This is the upper hull of a toy tank. It covers the chassis and carries the trim. Datum: x rearward from the tank's middle, z up from 6 below the tracks' soles, in mm.

- Chassis: ±23.6 wide, x = -46.4 to 53, top at z = 39. Sockets 4.2 across, with floors at z = 36.2, stand at x = -37.3 and 46.2, y = ±16.8. Holes for 2 mm screws lead up through them.
- Wheel boss: 8 across, on both sides at x = 28.5, z = 28.
- Tracks: from |y| = 26.5 outward, up to z = 50.
- Plugs inside reach z = 49.3.
- Fins: one outside each track, on a seat at z = 54. Screws at (0.5, 39.1), (11, 39.1), (22, 38.8); 2 mm pegs at (-4.5, 39.1), (27.5, 38.5).
- Deck: on the roof, with 2 mm pegs at (-8, -12), (27, 11), y to the tank's right. 1.7 mm screws from below hold it with its side pods at (3.5, ±18.3), (17.9, ±18.3), and with the tail wing at (34.5, ±12.3).
- Light board: against the roof's underside, x = -10.8 to 32.2, ±7.5 wide; its lights shine up through the roof. The sounder is heard through the roof at (21.5, -11.6).
- Lamp: axis at z = 36. Its frame has a flange with its front at x = -48, and a dome 31 wide that reaches x = -56.

A child may push a fin's lower tip, at z = 24, sideways with 70 N. We make 100,000 a year.

The shell fills the narrow space between chassis and tracks: 51.4 mm outside and 47.6 inside at the roof, leaving about 0.9 to the tracks. PC+ABS takes the colour and the knocks, and one moulding with the roof at z = 54 makes bonnet, hood, cheeks and stern.

Four posts stand in the chassis's sockets and take its screws, so the joint is located before it is tightened. The skirt comes down over each wheel boss as a saddle, about 0.1 mm clear, and helps only in a knock.

Wings reach over the tracks to carry the fins. They are 1.5 mm thick, and 3 under the fins (`WING_THICK`). At 2.3 they would leave 1.7 above the tracks, but miss the full push: 70 N × 29 mm = 2 N m on a section 49 mm wide would make 47 MPa, while ABS yields at about 40. At 3 mm this section comes to 28 MPa. The wing ends at z = 51, level with the heads of the fins' screws, and still clears the tracks by 1. The row of screw holes and the roof behind the wing bear the same moment. Between the holes 28 mm of the width remain, which makes 48 MPa even at 3 mm thick, so the shell is moulded in PC+ABS, which yields at about 55. That margin is narrow. PC+ABS costs more than ABS, and the 3 mm walls take about four times as long to cool as those of 1.5. The roof, 70 mm long at the wing's root, would come to 77 MPa at 1.5 mm thick when the fin is pushed outward, since the skirt then has no chassis to lean on. So it is 3 mm thick too, thinning toward the bonnet, with the heads of the deck's and tail wing's screws sunk into it as the fins' are. That makes 20 MPa, and leaves 1.7 above the plugs. Over the light board the roof stays 1.5 mm thick and open. The moment passes round it, mostly by the stern, whose 1.5 mm wall is 16 mm high and would bear all of it at 32 MPa. A moulded sample must also take the 70 N, inward and outward, before release.

CAD program (CadQuery, mm):

```python
"""Shell, of PC+ABS."""

import math
import cadquery as cq

WALL = 1.5
DRAFT = 1  # degrees
FINE_DRAFT = 0.7  # deep walls that are drafted on both faces
PANEL_LINE, PANEL_DEPTH, EDGE_R = 0.5, 0.3, 0.8
SCREW_PILOT = 1.6
SCREW_BOSS = 4.2
TRIM_SCREW = 1.7
TRIM_CLEAR = 2
PEG_D = 2
PEG_PLAY = 0.2
AXLE_Z = 28
DRIVE_X = 28.5
BOSS_D = 8.2
CHASSIS_FRONT = -46.4
CHASSIS_REAR = 53
POSTS = [(x, side * 16.8) for x in (-37.3, 46.2) for side in (-1, 1)]
POST_TOP = 37
POST_SEAT = POST_TOP - 0.8  # the floor of the chassis's sockets, on which the shell's posts stand
SOUNDER = (21.5, -11.6)
ROOF_Z, SKIRT_Z, SHELL_HALF, SHELL_ROOM_HALF = 54, 38, 25.7, 23.8
CHIN = [(-36, SKIRT_Z), (-46, 22.3), (-53, 22.3), (-59, 23)]
SADDLE = [(DRIVE_X + 5.6, SKIRT_Z), (DRIVE_X + 4.8, 30), (DRIVE_X - 4.8, 30), (DRIVE_X - 5.6, SKIRT_Z)]  # the skirt comes down on the rear wheel's boss
BONNET = [(-61.3, 29.4), (-60.2, 35), (-57.4, 40.2), (-53, 44.4), (-46.6, 48), (-38.5, 50.9), (-27, 53.2), (-12, ROOF_Z)]
BONNET_INSIDE = [(-57.6, 32), (-55.8, 39), (-52, 43.2), (-45.9, 46.6), (-38.1, 49.4), (-27, 51.7), (-12, ROOF_Z - WALL)]
STERN = [(43.6, ROOF_Z), (48.6, 51.3), (54.85, 42.4), (55, SKIRT_Z)]
STERN_INSIDE = [(43.2, ROOF_Z - WALL), (47.6, 50.1), (53.2, 42), (53.5, SKIRT_Z - 1)]
CHEEK_Y, CHEEK_FLARE = 15.8, 12  # the cheeks' inner faces open toward the front
HOOD = [(-55, 17.6, 43, 51.6), (-47, 16.8, 46.9, 52.2), (-39, 13.5, 50, 52.7), (-30, 10.5, 52, 53.2)]  # x, half width, foot, crown
HOOD_LIP = (-53.6, -51)  # x in the middle and at the cheeks
BONNET_PANEL = [(-31.7, 22.4), (-39.4, 15.4), (-48.3, 18.2), (-43.5, 22.8)]
BONNET_SEAM = [(-49, 15.4), BONNET_PANEL[2]]
HOOD_PANEL = [(-45, 0.9), (-42.5, 1.9), (-37.3, 1.1)]
WING = [(-27.5, 24.6), (-12.4, 42.9), (8, 42.8), (29, 41.3), (43, 24.6)]
WING_PAD, WING_THICK = [(-26, 24.6), (-11.6, 42.5), (8, 42.4), (28.6, 40.9), (36, 24.6)], 3  # thickens the wing under the fin; the roof is as thick
FIN_SCREWS, FIN_PEGS = [(0.5, 39.1), (11, 39.1), (22, 38.8)], [(-4.5, 39.1), (27.5, 38.5)]
DECK_FRONT = [(-32, 0), (-34.6, 3.6), (-33.8, 7), (-31, 9.6)]
DECK_PEGS = [(-8, -12), (27, 11)]
GUN_Y, GUN_STUDS = 18.3, [3.5 + 7.2 * k for k in range(3)]
GUN_SCREWS = [(GUN_STUDS[0], GUN_Y), (GUN_STUDS[2], GUN_Y)]
TAIL_SCREWS = [(34.5, -12.3), (34.5, 12.3)]
TOP_BOARD = (-10.8, 32.2, 7.5)
NOSE_X = -48


def tan(degrees):
    return math.tan(math.radians(degrees))


def flipped(points):
    return [(x, -y) for x, y in points]


def whole(half):
    """An outline from its +y half."""
    return half + [p for p in flipped(half[::-1]) if p[1]]


def oblong(x0, x1, y0, y1):
    return [(x0, y0), (x1, y0), (x1, y1), (x0, y1)]


def grown(points, by, closed=True):
    """The outline moved outward, with sharp corners; an open line moves to its right."""
    corners = [cq.Vector(*p) for p in points]
    area = sum(a.cross(b).z for a, b in zip(corners, corners[1:] + corners[:1]))
    step = -by if closed and area < 0 else by
    out, count = [], len(corners)
    for k, p in enumerate(corners):
        sides = [(p - corners[k - 1]) if closed or k else None, (corners[(k + 1) % count] - p) if closed or k < count - 1 else None]
        normals = [cq.Vector(s.y, -s.x).normalized() for s in sides if s is not None]
        q = p + (normals[0] + normals[-1]) * (step / (1 + normals[0].dot(normals[-1])))
        out.append((q.x, q.y))
    return out


def stroke(line, width):
    return grown(line, width / 2, False) + grown(line, -width / 2, False)[::-1]


def skin(*sections):
    """A solid with straight sides through sections of corner points."""
    rings = [cq.Wire.makePolygon([cq.Vector(*p) for p in s], close=True) for s in sections]
    return cq.Workplane(obj=cq.Solid.makeLoft(rings, True))


def prism(points, z0, z1, draft=0):
    """The outline at z0, narrowing toward z1 by the draft."""
    return skin([(*p, z0) for p in points], [(*p, z1) for p in grown(points, -abs(z1 - z0) * tan(draft))])


def posts(points, z0, z1, d, draft):
    """Bosses or holes, d across at z0, narrowing toward z1 by the draft."""
    height = abs(z1 - z0)
    cones = [
        cq.Solid.makeCone(d / 2, d / 2 - height * tan(draft), height, cq.Vector(x, y, z0), cq.Vector(0, 0, z1 - z0))
        for x, y in points
    ]
    return cq.Workplane(obj=cq.Compound.makeCompound(cones))


def roof_holes(points, d):
    return cq.Workplane("XY", origin=(0, 0, 50)).pushPoints(points).circle(d / 2).extrude(6)


def curved(plane, curve, corners, tangents=None):
    """An outline of a smooth curve and of straight lines through the corners, back to its start."""
    ends = [cq.Vector(*t).normalized() for t in tangents] if tangents else None
    outline = plane.spline(curve, tangents=ends, scale=False)
    for x, y in corners:
        outline = outline.lineTo(x, y)
    return outline.close()


def across(curve, corners, tangents):
    """A side profile, drawn out over the full width."""
    return curved(cq.Workplane("XZ", origin=(0, 70, 0)), curve, corners, tangents).extrude(140)


def pair(shape):
    return shape.mirror("XZ", union=True)


def roof(lower=0):
    """All that lies under the shell's side profile."""
    down = lambda points: [(x, z - lower) for x, z in points]
    return across(down(BONNET), down(STERN + SADDLE + CHIN), [(0.05, 1), (1, 0)])


def arch(x, half, foot, crown, bottom):
    corners = [cq.Vector(x, half, foot), cq.Vector(x, half + 0.3, bottom), cq.Vector(x, -half - 0.3, bottom), cq.Vector(x, -half, foot)]
    top = cq.Edge.makeThreePointArc(corners[3], cq.Vector(x, 0, crown), corners[0])
    return cq.Wire.assembleEdges([top, *(cq.Edge.makeLine(a, b) for a, b in zip(corners, corners[1:]))])


def hood(lower=0):
    return cq.Workplane(obj=cq.Solid.makeLoft([arch(x, half, foot - lower, crown - lower, foot - 3) for x, half, foot, crown in HOOD]))


def ahead_of_lip(back=0):
    middle, side = (x + back for x in HOOD_LIP)
    lip = [(side, -CHEEK_Y - 3), (middle, 0), (side, CHEEK_Y + 3)]
    return curved(cq.Workplane("XY"), lip, [(-69, CHEEK_Y + 9), (-69, -CHEEK_Y - 9)]).extrude(ROOF_Z + 2)


under = ROOF_Z - WALL
inside = across(BONNET_INSIDE, STERN_INSIDE + [(53.8, 18), (-57.9, 18)], [(0.1, 1), (1, 0)])
flare = lambda y: [(-70, y + (70 + NOSE_X) * tan(CHEEK_FLARE)), (NOSE_X - 0.3, y)]
cheeks = prism(whole(flare(CHEEK_Y + 1.9)), 48, 17, FINE_DRAFT)
room = inside.intersect(prism(oblong(-70, 70, -SHELL_ROOM_HALF, SHELL_ROOM_HALF), ROOF_Z - WING_THICK, 17, -FINE_DRAFT)).cut(cheeks)
gap = prism(whole(flare(CHEEK_Y) + [(-35, CHEEK_Y)]), ROOF_Z, 17, -FINE_DRAFT)
tunnel = cq.Workplane(obj=cq.Solid.makeLoft([arch(x, half + 1.5, foot - WALL - 1.2, crown - WALL, 18) for x, half, foot, crown in HOOD]))
deck_room = prism(whole([(x - 0.2, y) for x, y in DECK_FRONT[:3]] + [(-35, 10), (-35, 14), (-20, 14)]), 48, 56)
panel = prism(grown(BONNET_PANEL, PANEL_LINE / 2), 40, 56).cut(prism(grown(BONNET_PANEL, -PANEL_LINE / 2), 40, 56)).cut(roof(PANEL_DEPTH))
seam = (
    ahead_of_lip(2.4 + PANEL_LINE)
    .cut(ahead_of_lip(2.4))
    .intersect(prism(oblong(-60, -40, -BONNET_SEAM[0][1], BONNET_SEAM[0][1]), 44, 54))
    .cut(hood(PANEL_DEPTH))
)
cheek_seam = prism(stroke(BONNET_SEAM, PANEL_LINE), 40, 56).cut(roof(PANEL_DEPTH))
hood_panel = prism(whole(HOOD_PANEL), 51, 54).cut(hood(PANEL_DEPTH))
bead = prism([(-25.2, 27.2), (-13, 42), (-12.4, 41.6), (-21.5, 29.5)], under + 0.2, ROOF_Z + 0.6, 3)
over_roof = prism(oblong(CHASSIS_FRONT, CHASSIS_REAR, -SHELL_HALF, SHELL_HALF), SKIRT_Z, ROOF_Z + 1).cut(roof(0.7))
wing = prism(WING, 48, 56).intersect(roof()).cut(roof(WALL))
boss_room = cq.Workplane("XZ", origin=(DRIVE_X, 30, AXLE_Z)).circle((BOSS_D - 0.05) / 2).extrude(60)  # 0.1 clear of the drafted boss
dimple = cq.Workplane("XZ", origin=(0, 22.4, 0)).polyline([(-62, 28.2), (-60, 27.8), (-59.9, 25.4), (-62, 25.4)]).close().extrude(1.4)
trim_screws = FIN_SCREWS + flipped(FIN_SCREWS) + GUN_SCREWS + flipped(GUN_SCREWS) + TAIL_SCREWS

shell = (
    roof()
    .intersect(prism(oblong(-70, 70, -SHELL_HALF, SHELL_HALF), ROOF_Z, 17, FINE_DRAFT))
    .edges("%BSPLINE")
    .fillet(EDGE_R)
    .union(pair(wing))
    .union(pair(bead))
    .union(pair(prism(WING_PAD, under + 0.2, ROOF_Z - WING_THICK, 20)))
    .union(hood().cut(ahead_of_lip()).cut(deck_room))
    .cut(room)
    .cut(gap.intersect(tunnel))
    .cut(gap.intersect(ahead_of_lip()))
    .cut(pair(panel))
    .cut(seam)
    .cut(hood_panel)
    .cut(pair(cheek_seam))
    .cut(boss_room)
    .cut(pair(dimple))  # the dimples on the chins
    .union(posts(POSTS, POST_SEAT, ROOF_Z, SCREW_BOSS - 0.2, -0.5).cut(over_roof))  # they reach below the skirt, and stand in the chassis's sockets
    .cut(posts(POSTS, POST_SEAT, POST_TOP + 4.8, SCREW_PILOT, 0.5))
    .cut(prism(oblong(TOP_BOARD[0] + 1, TOP_BOARD[1] - 1, -5, 5), 48, 56))
    .cut(roof_holes([SOUNDER], 8))
    .cut(prism(grown(oblong(TOP_BOARD[0], TOP_BOARD[1], -TOP_BOARD[2], TOP_BOARD[2]), 0.5), under, 50, -20))  # the light board lies in the thick roof
    .cut(roof_holes(trim_screws, TRIM_CLEAR))
    .cut(posts(trim_screws, under, 50, 2 * TRIM_SCREW + 0.3, -DRAFT))  # sink the heads
    .cut(roof_holes(FIN_PEGS + flipped(FIN_PEGS) + DECK_PEGS, PEG_D + PEG_PLAY))
)

result = shell
```
